Please design the arm that carries a 25 kg robot mower's rocking front axle. One a year. Datum: frame's front face y = 0, mid-plane x = 0, z above the lawn.

- Frame: 185 wide, z 195 to 342; M6 threads at x ±80, z 207.5 and 329.5. Cables enter at z 303, x ±40, and at z 236, x 0.
- Axle beam: rear face y 149.2, underside z 192; rocks ±6 degrees on a fixed 16 mm pin along y at z 197. Stop it on its ribs, x 22 to 38, y 149 to 156.
- Below the beam: spring, 15 across, foot at (−40, 170, 177); M8 lift switch at (−40, 194); sensor hung by screws at (±10, 200).
- Hood screws: x ±92.5, y 7, z 262 and 310.
- Tyres, 250 across, swing in to x 31 at z 125, y 95 to 145.

Loads: 123 N upward at y 194; 43 N m about the pin at a stop.

The arm is a hollow girder on a flange, printed in PETG standing on that flange. The flange is 10 mm thick, covers the frame's end and has a window for the upper cables. The girder tapers from 90 × 80 mm to 56 × 57 mm with 4 mm walls. At its root, 123 N gives 123 × 184 / 32,200 = 0.7 MPa. Its open root lets the lower leads through.

The stops decide the nose. 43 N m at the pad's middle, 29 mm out, is 1,480 N, or about 15 MPa on a 14 × 7 mm pad. The pads slope by 6 degrees, so the beam lands flat. A buttress 20 mm long ties them into the nose, which is solid for 64 mm. Its lower corners are bevelled to clear the tyres.

The pin sits 60 mm deep, held by a cross screw from above. A shelf 12 mm thick runs on under the beam and carries spring, switch and sensor. The spring's pocket has a drain.

CAD program (FreeCAD, mm):

```python
"""Neck. The hollow girder from the frame's front face (y = 0) to the axle's pivot. Its shelf carries the two stops, the spring and the lift switch."""

import math
import FreeCAD as App
import Part
from FreeCAD import Vector

UP = Vector(0, 0, 1)
DOWN = Vector(0, 0, -1)
AHEAD = Vector(0, 1, 0)
SIDES = (-1, 1)
TAP_PILOT = 2.8
CLEAR = {3: 3.4, 4: 4.5, 5: 5.5, 6: 6.6, 8: 9.0}
WHEELBASE = 550
TUBE = 25
FRAME_W = 185
FRAME_FRONT = 355
FRAME_BOTTOM = 195
FRAME_TOP = 342
FRAME_H = FRAME_TOP - FRAME_BOTTOM
FRAME_Z = (FRAME_TOP + FRAME_BOTTOM) / 2
RAIL_X = (FRAME_W - TUBE) / 2
RAIL_Z = (FRAME_BOTTOM + TUBE / 2, FRAME_TOP - TUBE / 2)
SKIN_T = 0.8
POD_D = 90
BEAM_BOTTOM = 192
ROCK = 6
ROCK_Z = 197
ROCK_PIN_D = 16
ROCK_BOSS = 28
ROCK_PIN_SEAT = 60
ROCK_GAP = 2
ROCK_SCREW_SEAT = 215
CHIN, CHIN_Z, ROCK_STOPS = (100, 14), (168, 180), (22, 36, -44, -38)  # the neck's shelf under the beam: width, front edge; the stops in x and y
BUTTRESS_L, BUTTRESS_Z, BUTTRESS_BEVEL = 20, (194, 218), 7  # ties the stops into the girder: length, the ends of its slope, the bevel that clears the tyres
AXLE_SPRING = {"wire": 1.4, "outer": 15, "active_coils": 8, "free_length": 63}
AXLE_SPRING_AT = (-40, -24, 177)
LIFT_SWITCH_AT = (-40, 0)
SENSOR_SCREWS = [(s * 10, 6) for s in SIDES]
NECK_Y, NECK_FLANGE = FRAME_FRONT + SKIN_T, 10
NECK_AXLE = WHEELBASE - NECK_Y
NECK_L = NECK_AXLE - POD_D / 2 - ROCK_GAP
NECK_ROOT, NECK_NOSE = (90, 195, 275), (56, CHIN_Z[0], 225)  # width, bottom, top
FRONT_CABLE_Z = 303
NECK_CABLE = (420, 236)
HOOD_SCREW_Z = (262, 310)
HOOD_SCREW_Y = NECK_Y + 7


def block(x0, x1, y0, y1, z0, z1):
    corner = Vector(min(x0, x1), min(y0, y1), min(z0, z1))
    return Part.makeBox(abs(x1 - x0), abs(y1 - y0), abs(z1 - z0), corner)


def drill(points, out, d, depth):
    """Holes from the points into a face that looks along out."""
    return [Part.makeCylinder(d / 2, depth, Vector(*p), out * -1) for p in points]


def rounded_rectangle(w, h, r, y, z):
    """An upright outline at y, centred on x = 0 and z."""
    a, b = w / 2 - r, h / 2 - r
    arcs = []
    for cx, cz, start in ((a, b, 0), (-a, b, 90), (-a, -b, 180), (a, -b, 270)):
        angles = [math.radians(start + turn) for turn in (0, 45, 90)]
        arcs.append([Vector(cx + r * math.cos(t), y, z + cz + r * math.sin(t)) for t in angles])
    edges = []
    for i, arc in enumerate(arcs):
        edges.append(Part.Arc(*arc).toShape())
        edges.append(Part.LineSegment(arc[2], arcs[(i + 1) % 4][0]).toShape())
    return Part.Wire(edges)


def symmetric_prism(half, y, length):
    """A prism along y from the right half of its outline in x and z."""
    outline = half + [(-x, z) for x, z in reversed(half)]
    points = [Vector(x, y, z) for x, z in outline]
    return Part.Face(Part.makePolygon(points + points[:1])).extrude(AHEAD * length)


NECK_SCREWS = [(s * RAIL_X, z) for s in SIDES for z in RAIL_Z]


def neck_section(y, inset=0):
    """The girder's outline at y, between its root on the flange and its nose."""
    f = (y - NECK_FLANGE) / (NECK_L - NECK_FLANGE)
    w, z0, z1 = (a + (b - a) * f for a, b in zip(NECK_ROOT, NECK_NOSE))
    return rounded_rectangle(w - 2 * inset, z1 - z0 - 2 * inset, 7 - inset, y, (z0 + z1) / 2)


def on_shelf(x, y):
    return (x, NECK_AXLE + y, CHIN_Z[1])


def beam(x):
    """The point at x on the underside of the fully tilted beam."""
    tilt = math.radians(ROCK)
    return (x, ROCK_Z + (BEAM_BOTTOM - ROCK_Z) / math.cos(tilt) - x * math.tan(tilt))


ROCK_SCREW_Y, NECK_SOLID = NECK_L - ROCK_PIN_SEAT / 2, ROCK_PIN_SEAT + 4

wall = 4
foot = [(ROCK_STOPS[1] - BUTTRESS_BEVEL, CHIN_Z[0]), (ROCK_STOPS[1], CHIN_Z[0] + BUTTRESS_BEVEL)]

flange = Part.Face(rounded_rectangle(FRAME_W, FRAME_H, 4, 0, FRAME_Z)).extrude(AHEAD * NECK_FLANGE)
window = Part.Face(rounded_rectangle(120, 42, 10, 0, FRONT_CABLE_Z)).extrude(AHEAD * NECK_FLANGE)
girder = Part.makeLoft([neck_section(NECK_FLANGE), neck_section(NECK_L)], True)
hollow = Part.makeLoft([neck_section(0, wall), neck_section(NECK_L - NECK_SOLID, wall)], True)
neck = flange.cut(window).fuse(girder).removeSplitter().cut(hollow)

additions = [
    block(s * (FRAME_W / 2 - 16), s * FRAME_W / 2, 0, 14, HOOD_SCREW_Z[0] - 8, HOOD_SCREW_Z[1] + 8)
    for s in SIDES
]
buttress = foot + [(ROCK_STOPS[1], BUTTRESS_Z[0]), (NECK_NOSE[0] / 2, BUTTRESS_Z[1])]
additions.append(symmetric_prism(buttress, NECK_L - BUTTRESS_L, BUTTRESS_L))
additions.append(block(-CHIN[0] / 2, CHIN[0] / 2, NECK_AXLE + ROCK_STOPS[2], NECK_AXLE + CHIN[1], *CHIN_Z))
stops = foot + [beam(ROCK_STOPS[1]), beam(ROCK_STOPS[0]), (ROCK_BOSS / 2, CHIN_Z[1])]
additions.append(symmetric_prism(stops, NECK_L, NECK_AXLE + ROCK_STOPS[3] - NECK_L))
additions.append(Part.makeCylinder((ROCK_BOSS - 2) / 2, ROCK_GAP, Vector(0, NECK_L, ROCK_Z), AHEAD))
for addition in additions:
    neck = neck.fuse(addition).removeSplitter()

holes = []
for s in SIDES:
    holes += drill([(s * FRAME_W / 2, HOOD_SCREW_Y - NECK_Y, z) for z in HOOD_SCREW_Z], Vector(s, 0, 0), TAP_PILOT, 14)
holes += drill([(0, NECK_L + ROCK_GAP, ROCK_Z)], AHEAD, ROCK_PIN_D, ROCK_GAP + NECK_SOLID)
lead_in = 0.5
holes.append(Part.makeCone(ROCK_PIN_D / 2, ROCK_PIN_D / 2 + lead_in, lead_in, Vector(0, NECK_L + ROCK_GAP - lead_in, ROCK_Z), AHEAD))
holes += drill([(0, ROCK_SCREW_Y, ROCK_SCREW_SEAT)], DOWN, 11, 30)
holes += drill([(0, ROCK_SCREW_Y, ROCK_SCREW_SEAT)], UP, CLEAR[5], ROCK_SCREW_SEAT - CHIN_Z[0])
holes += drill([on_shelf(*AXLE_SPRING_AT[:2])], UP, AXLE_SPRING["outer"] + 1, CHIN_Z[1] - AXLE_SPRING_AT[2])
holes += drill([on_shelf(*AXLE_SPRING_AT[:2])], UP, 4, CHIN_Z[1] - CHIN_Z[0])  # drain
holes += drill([on_shelf(*LIFT_SWITCH_AT)], UP, 8.4, CHIN_Z[1] - CHIN_Z[0])
holes += drill([on_shelf(x, y) for x, y in SENSOR_SCREWS], UP, TAP_PILOT, CHIN_Z[1] - CHIN_Z[0])
holes += drill([(x, NECK_FLANGE, z) for x, z in NECK_SCREWS], AHEAD, CLEAR[6], NECK_FLANGE)
holes += drill([(0, NECK_CABLE[0] - NECK_Y, CHIN_Z[1])], DOWN, 14, 16)  # for the leads of boundary sensor and lift switch, and a drain
for hole in holes:
    neck = neck.cut(hole)

result = neck.removeSplitter()
Part.show(result)
```
